This frame joins the working parts of a 30 g toy quadcopter that swings freely on a 1.7 mm carbon axle; 200,000 are needed a year. From the axle's middle (x along it, nose toward −y, z up), it holds four 6 × 15 mm motors at x, y = ±21.5, tops at z 8, each lifting 0.12 N and with two 0.7 mm leads from its foot. Tubes of 2.2 mm turn on the axle from x = ±11 outward and must centre the frame. A circuit board lies at z 3.4, with 1.4 mm screws at (±9, −2.6). Its battery socket, 5.6 mm wide, hangs down to z −0.4 between y 13.65 and 21.25. A lower shell meets the frame at z −3.6, with screws at (±10.5, 4.6) and (±5.5, −16.4). The latter go on up into 3 mm canopy posts that end at z −0.2. Canopy hooks at x = ±7.3 catch upward at z −1.6, y 12.5 to 13.2. A battery, its top at z −4.45, slides in below from the tail. A foam pad, 8 × 5 mm and 3 mm thick, is glued under the frame's middle at z −2.25; the battery squeezes it by 0.8 mm, and it keeps the battery down in the lower shell's latch. Seen from above, the propellers at the front left (+x) and rear right turn clockwise and the other two anticlockwise; one pip under an arm must mark a clockwise propeller, two an anticlockwise one.

Four motors, a pivot and a board must keep their places on one light part, so the frame is one PA6 moulding: tough enough for sprung hooks, and cheap at this volume.

- A 0.8 mm deck carries four arms at 45°. They are open channels, 4.0 mm wide and 3.4 mm high, so they are stiff for their mass and take the leads.
- Each cup narrows to 5.8 mm and grips the can's foot. A ledge stops the can at z −7. Two fingers, which the can springs 0.1 mm outward, hook 0.4 mm over its top, with 0.2 mm of play, and hold it against its thrust.
- A tube across the deck has a 1.8 mm bore for the axle. Its ends open to 2.45 mm for the turning tubes, with shoulders at x = ±10.7, which leaves 0.3 mm of float a side. Two side cores meet in this bore.
- Posts carry the board, and shallow cups locate the canopy's posts.
- Two bars with undersides at z −1.4 take the canopy's hooks.
- The deck turns up at the tail to lead the battery in. As drawn, it ends only 0.1 mm below the battery socket. The moulding's tolerance can use that up, and a battery pushed in askew would then press the tail against the socket. The tip must come down by 0.3 mm, its underside from z −1.3 to −1.6, which leaves 0.4 mm.

The model, in FreeCAD:

```python
"""Frame."""

import math
import FreeCAD as App
import Part
from FreeCAD import Vector

DRAFT = 0.7
LEAD_IN = 0.3
PLAY, CATCH_PLAY = 0.15, 0.2                    # added to the thickness of the pad's seat; between a motor's can and the hooks over it
AXLE_D = 1.7
SLEEVE_D = 2.2
SLEEVE_LENGTH = 29.5
SLEEVE_END = 40.5
END_FLOAT, AXLE_PLAY, SLEEVE_PLAY = 0.3, 0.1, 0.25      # at each shoulder; of the axle in its bore and of a sleeve in its counterbore
SHOULDER_X = SLEEVE_END - SLEEVE_LENGTH - END_FLOAT
MOTOR_PITCH = 43.0
MOTOR_D, MOTOR_LENGTH, MOTOR_TOP = 6.0, 15.0, 8.0
MOTOR_BOTTOM = MOTOR_TOP - MOTOR_LENGTH
ARM_LENGTH = MOTOR_PITCH / math.sqrt(2)
PIPS, PIP_D, PIP_HEIGHT, PIP_PITCH = {-1: 1, 1: 2}, 1.0, 0.25, 1.6
ARM_PIP_R = 21.0
SEAM_Z = -0.2                                   # tops of the arms and seam of the shells
DECK_Z, DECK_T, FRAME_PARTING = -3.6, 0.8, -3.0
DECK_TOP = DECK_Z + DECK_T
DECK = [(7.2, -18.0), (11.9, -12.5), (11.9, 7.5), (8.4, 11.0)]     # half outline
DECK_WINDOW = (9.0, 15.0)
RAMP_WIDTH, RAMP_FOOT, RAMP_TIP = 7.0, 14.5, (18.3, -1.3)       # the deck runs on as a ramp that leads the pack in under the canopy's hooks
ARM_WIDTH, ARM_WALL, ARM_ROOT = 4.0, 0.8, 8.5
DUCT_WIDTH, DUCT_LENGTH, DUCT_TOP, DUCT_BORE = 4.5, 6.3, 1.2, 2.4
CUP_R, CUP_BOTTOM, CUP_TOP, CUP_BORE, CUP_DRAFT = 3.9, -9.7, 1.2, 5.8, 0.55
LEDGE_X, LEDGE_T = 2.0, 0.8                     # the can's seat
GUARD_R, GUARD_TOP, GUARD_ANGLE = 3.75, 5.6, 46
FINGER_WIDTH, FINGER_TOP, HOOK_DEPTH, FINGER_CATCH = 3.6, 9.4, 0.5, MOTOR_TOP + CATCH_PLAY
BEAM_X, BEAM_R, BEAM_END_R, BEAM_HOLLOW = 12.1, 1.6, 1.9, (1.6, -1.7)       # the axle's tube; width and top of the hollow under it
CATCH_X, CATCH_Y, CATCH_WIDTH, CATCH_Z = 4.5, 13.2, 1.4, -1.4      # bars for the canopy's hooks
PILOT_D = 1.1
CLEAR_D = 1.6
POST_D = 3.0
SHORT_SCREW = 5
SPACER_D, PILOT_DEPTH = 4.7, 0.8
NOSE_SCREWS = [(side * 5.5, -16.4) for side in (1, -1)]
REAR_SCREWS = [(side * 10.5, 4.6) for side in (1, -1)]
BOARD_SCREWS = [(side * 9.0, -2.6) for side in (1, -1)]
WALL = 0.95
BELLY_Z = -13.4
PACK = (17.0, 30.5, 8.0)
PACK_Z = BELLY_Z + WALL
PACK_PAD, PACK_PAD_SQUEEZE = (8.0, 5.0, 3.0), 0.8       # foam that keeps the battery down; how far the battery squeezes it
PACK_PAD_Z = PACK_Z + PACK[2] - PACK_PAD_SQUEEZE
PAD_SEAT_Z = PACK_PAD_Z + PACK_PAD[2]
BOARD_Z = 3.4
BOARD_RESTS, REST_R = [(side * 4.6, end * 10.2) for side in (1, -1) for end in (1, -1)], 0.7
CORNERS = {"front left": -45, "front right": -135, "rear right": 135, "rear left": 45}
HANDS = {"front left": -1, "front right": 1, "rear right": -1, "rear left": 1}      # 1 turns anticlockwise, seen from above
ORIGIN, X_AXIS, Z_AXIS = Vector(0, 0, 0), Vector(1, 0, 0), Vector(0, 0, 1)


def polar(radius, degrees):
    return radius * math.cos(math.radians(degrees)), radius * math.sin(math.radians(degrees))


def lean(height, degrees=DRAFT):
    """How far a drafted wall moves over its height."""
    return abs(height) * math.tan(math.radians(degrees))


def both_sides(half):
    """A whole outline from its half on +x."""
    return half + [(-x, y) for x, y in reversed(half) if x]


def flipped(points):
    return [(-x, y) for x, y in reversed(points)]


def face(points):
    return Part.Face(Part.makePolygon(points + points[:1]))


def prism(outline, z, height):
    return face([Vector(x, y, z) for x, y in outline]).extrude(Vector(0, 0, height))


def drafted(outline, z, height, degrees=DRAFT):
    """A prism on an anticlockwise outline, whose walls lean inward away from z."""
    start = [Vector(x, y, z) for x, y in outline]
    count = len(start)
    normals = [Z_AXIS.cross((start[(i + 1) % count] - start[i]).normalize()) for i in range(count)]
    inset = lean(height, degrees)
    end = []
    for i in range(count):
        before, after = normals[i - 1], normals[i]
        end.append(start[i] + (before + after) * (inset / (1 + before.dot(after))) + Vector(0, 0, height))
    walls = [face([start[i - 1], start[i], end[i], end[i - 1]]) for i in range(count)]
    return Part.Solid(Part.Shell([face(start), face(end)] + walls))


def inward(length, width, x=0):
    """Outline of a rectangle that runs from x towards -x."""
    return [(x - length, -width / 2), (x, -width / 2), (x, width / 2), (x - length, width / 2)]


def turned(profile):
    """A ring about z from its (radius, z) profile."""
    return face([Vector(r, 0, z) for r, z in profile]).revolve(ORIGIN, Z_AXIS, 360)


def rounded_upright(solid, radius):
    """The solid with its upright edges rounded."""
    return solid.makeFillet(radius, [e for e in solid.Edges if e.BoundBox.ZLength > DECK_T / 2])


def cup_outside(z):
    return CUP_R - lean(z - FRAME_PARTING, CUP_DRAFT), z


def finger_strip():
    """The band across a cup in which its fingers, and the windows under them, lie."""
    outline = inward(FINGER_WIDTH, 3 * CUP_R, FINGER_WIDTH / 2)
    return drafted(outline, CUP_BOTTOM - 1, FINGER_TOP - CUP_BOTTOM + 2, CUP_DRAFT)


def cup_bore(z):
    """The cup grips the can's foot, and opens upward."""
    return CUP_BORE / 2 + lean(z - MOTOR_BOTTOM, CUP_DRAFT), z


def finger_bore(z):
    """The fingers grip the can's top, and open downward."""
    return CUP_BORE / 2 + lean(z - MOTOR_TOP, CUP_DRAFT), z


def motor_cup():
    """A slit cup about z: a ledge to stop the can, a low guard on the outer side, and two sprung hooks that take the thrust."""
    cup = turned([(CUP_BORE / 2 + 0.1, CUP_BOTTOM), cup_outside(CUP_BOTTOM), cup_outside(FRAME_PARTING), cup_outside(CUP_TOP),
                  cup_bore(CUP_TOP), cup_bore(MOTOR_BOTTOM)])
    cup = cup.cut(finger_strip())
    fingers = turned([finger_bore(FRAME_PARTING), cup_outside(FRAME_PARTING), cup_outside(FINGER_TOP), (MOTOR_D / 2 + 0.05, FINGER_TOP),
                      (MOTOR_D / 2 - HOOK_DEPTH, FINGER_CATCH + 0.3), (MOTOR_D / 2 - HOOK_DEPTH, FINGER_CATCH), (CUP_BORE / 2, FINGER_CATCH),
                      finger_bore(MOTOR_TOP)])
    fingers = fingers.common(finger_strip())
    guard = turned([cup_bore(CUP_TOP), (GUARD_R, CUP_TOP), (GUARD_R - lean(GUARD_TOP - CUP_TOP, CUP_DRAFT), GUARD_TOP), cup_bore(GUARD_TOP)])
    guard = guard.common(drafted([(0, 0), polar(2 * CUP_R, -GUARD_ANGLE), polar(2 * CUP_R, GUARD_ANGLE)], CUP_TOP, GUARD_TOP))
    ledge = Part.makeCylinder(CUP_BORE / 2 + 0.3, LEDGE_T, Vector(0, 0, MOTOR_BOTTOM - LEDGE_T))
    ledge = ledge.cut(prism(inward(2 * CUP_R, 2 * CUP_R, LEDGE_X), MOTOR_BOTTOM - LEDGE_T - 1, LEDGE_T + 2))
    return cup.multiFuse([fingers, guard, ledge]).removeSplitter()


def arm():
    """One arm along -x, with its lead duct and its motor cup about z."""
    duct = inward(DUCT_LENGTH - 2, DUCT_WIDTH, -2)
    part = drafted(duct, FRAME_PARTING, DUCT_TOP - FRAME_PARTING).multiFuse([
        drafted(duct, FRAME_PARTING, CUP_BOTTOM + 0.3 - FRAME_PARTING),
        drafted(inward(ARM_LENGTH - ARM_ROOT, ARM_WIDTH), DECK_Z, SEAM_Z - DECK_Z)])
    part = part.cut(Part.makeCylinder(CUP_R - 0.4, 2 * MOTOR_LENGTH, Vector(0, 0, -MOTOR_LENGTH)))
    part = part.fuse(motor_cup()).removeSplitter()
    # The leads' way: up the duct, which also slits the cup, and along the channel
    way = inward(DUCT_LENGTH - ARM_WALL, DUCT_BORE)
    for depth in (MOTOR_LENGTH / 2, -MOTOR_LENGTH / 2):
        part = part.cut(drafted(way, FRAME_PARTING, depth, -DRAFT))
    channel = inward(ARM_LENGTH, ARM_WIDTH - 2 * ARM_WALL - 0.1)
    part = part.cut(drafted(channel, DECK_TOP, DUCT_TOP - DECK_Z, -DRAFT))
    return part.removeSplitter()


def catch_bars():
    """The two bars that the canopy's hooks catch under; each stands off a rear arm's wall."""
    wall = (ARM_WIDTH - ARM_WALL) / math.sqrt(2)
    front = CATCH_Y - CATCH_WIDTH
    bar = [(CATCH_X, front), (front - wall, front), (CATCH_Y - wall, CATCH_Y), (CATCH_X, CATCH_Y)]
    return [prism(outline, CATCH_Z, SEAM_Z - CATCH_Z) for outline in (bar, flipped(bar))]


def axle_core(side):
    """One half of the axle's bore, with the sleeve's counterbore and its lead-in."""
    bore, counterbore = (AXLE_D + AXLE_PLAY) / 2, (SLEEVE_D + SLEEVE_PLAY) / 2
    outline = [(0, 0), (BEAM_X, 0), (BEAM_X, counterbore + LEAD_IN), (BEAM_X - LEAD_IN, counterbore), (SHOULDER_X, counterbore), (SHOULDER_X, bore), (0, bore)]
    outline = outline if side > 0 else flipped(outline)
    return face([Vector(x, y, 0) for x, y in outline]).revolve(ORIGIN, X_AXIS, 360)


def beam_length(radius, x, length):
    """A length of beam from x: a round top about the axle, on drafted flanks that stand on the deck."""
    foot = radius + lean(DECK_TOP)
    right, left = Vector(x, radius, 0), Vector(x, -radius, 0)
    left_foot, right_foot = Vector(x, -foot, DECK_TOP), Vector(x, foot, DECK_TOP)
    section = Part.Wire([
        Part.Arc(right, Vector(x, 0, radius), left).toShape(),
        Part.LineSegment(left, left_foot).toShape(),
        Part.LineSegment(left_foot, right_foot).toShape(),
        Part.LineSegment(right_foot, right).toShape()])
    return Part.Face(section).extrude(Vector(length, 0, 0))


def axle_beam():
    """The axle's tube across the deck, with stouter ends round the counterbores and the seat of the pack's pad under its middle."""
    end = BEAM_X - SHOULDER_X + DECK_T
    beam = beam_length(BEAM_R, -BEAM_X, 2 * BEAM_X).multiFuse([
        beam_length(BEAM_END_R, BEAM_X - end, end), beam_length(BEAM_END_R, -BEAM_X, end)]).removeSplitter()
    width, length = DECK_WINDOW
    beam = beam.cut(Part.makeBox(width, length, DECK_T, Vector(-width / 2, -length / 2, PAD_SEAT_Z - DECK_T)))
    seat = Part.makeBox(width, PACK_PAD[1], BEAM_HOLLOW[1] - PAD_SEAT_Z + PLAY, Vector(-width / 2, -PACK_PAD[1] / 2, PAD_SEAT_Z))
    return beam.fuse(seat).removeSplitter()


def slot(x, z, reach, radius):
    """Outline of a slot along x, with its ends' centres at reach from its middle."""
    a, b = Vector(x - reach, -radius, z), Vector(x + reach, -radius, z)
    c, d = Vector(x + reach, radius, z), Vector(x - reach, radius, z)
    return Part.Wire([
        Part.LineSegment(a, b).toShape(),
        Part.Arc(b, Vector(x + reach + radius, 0, z), c).toShape(),
        Part.LineSegment(c, d).toShape(),
        Part.Arc(d, Vector(x - reach - radius, 0, z), a).toShape()])


def beam_hollows():
    """Two pockets from below, which keep the beam's walls even."""
    width, top = BEAM_HOLLOW
    inner, outer = DECK_WINDOW[0] / 2 + DECK_T, BEAM_X - DECK_T - LEAD_IN
    reach = (outer - inner - width) / 2
    return [Part.makeLoft([slot(x, DECK_Z, reach, width / 2 + lean(DECK_Z - top)), slot(x, top, reach, width / 2)], True, True)
            for x in ((inner + outer) / 2, -(inner + outer) / 2)]


def pack_ramp():
    """The deck's upturned tail."""
    root, (tip_y, tip_z) = DECK[-1][1], RAMP_TIP
    top = [(tip_y, tip_z + DECK_T), (tip_y - LEAD_IN, tip_z + DECK_T), (RAMP_FOOT - LEAD_IN, DECK_TOP), (root, DECK_TOP)]
    under = [(root, DECK_Z), (RAMP_FOOT, DECK_Z), RAMP_TIP]
    return face([Vector(-RAMP_WIDTH / 2, y, z) for y, z in under + top]).extrude(Vector(RAMP_WIDTH, 0, 0))


post_height, spacer_height = BOARD_Z - DECK_TOP, SEAM_Z + PILOT_DEPTH - DECK_TOP

deck = rounded_upright(prism(both_sides(DECK), DECK_Z, DECK_T), 1.5)
deck = deck.multiFuse([Part.makeCylinder(SPACER_D / 2 + lean(spacer_height), DECK_T, Vector(x, y, DECK_Z)) for x, y in NOSE_SCREWS]).removeSplitter()
window = Part.makeBox(DECK_WINDOW[0], DECK_WINDOW[1], DECK_T, Vector(-DECK_WINDOW[0] / 2, -DECK_WINDOW[1] / 2, DECK_Z))
deck = deck.cut(rounded_upright(window, 2.5))

one_arm = arm().translated(Vector(ARM_LENGTH, 0, 0))
added = [one_arm.rotated(ORIGIN, Z_AXIS, at) for at in (45, 135, 225, 315)]
for name, at in CORNERS.items():
    for k in range(PIPS[HANDS[name]]):
        x, y = polar(ARM_PIP_R + k * PIP_PITCH, at)
        added.append(Part.makeCone(PIP_D / 4, PIP_D / 2, PIP_HEIGHT, Vector(x, y, DECK_Z - PIP_HEIGHT)))
added.append(pack_ramp())
added += catch_bars()
added.append(axle_beam())
# Posts for the board, and spacers whose cups locate the canopy's posts
for places, radius, height in ((BOARD_SCREWS, POST_D / 2, post_height), (BOARD_RESTS, REST_R, post_height), (NOSE_SCREWS, SPACER_D / 2, spacer_height)):
    added += [Part.makeCone(radius + lean(height), radius, height, Vector(x, y, DECK_TOP)) for x, y in places]
frame = deck.multiFuse(added).removeSplitter()

cutters = [Part.makeCone(POST_D / 2 + 0.1, POST_D / 2 + 0.2, PILOT_DEPTH, Vector(x, y, SEAM_Z)) for x, y in NOSE_SCREWS]
for x, y in BOARD_SCREWS:
    cutters.append(Part.makeCylinder(PILOT_D / 2, SHORT_SCREW + 0.5, Vector(x, y, BOARD_Z - SHORT_SCREW - 0.5)))
    cutters.append(Part.makeCone(PILOT_D / 2, CLEAR_D / 2, LEAD_IN, Vector(x, y, BOARD_Z - LEAD_IN)))
cutters += [Part.makeCylinder(CLEAR_D / 2, SEAM_Z - DECK_Z, Vector(x, y, DECK_Z)) for x, y in NOSE_SCREWS + REAR_SCREWS]
cutters += beam_hollows() + [axle_core(1), axle_core(-1)]
for cutter in cutters:
    frame = frame.cut(cutter)

result = frame.removeSplitter()
Part.show(result)
```
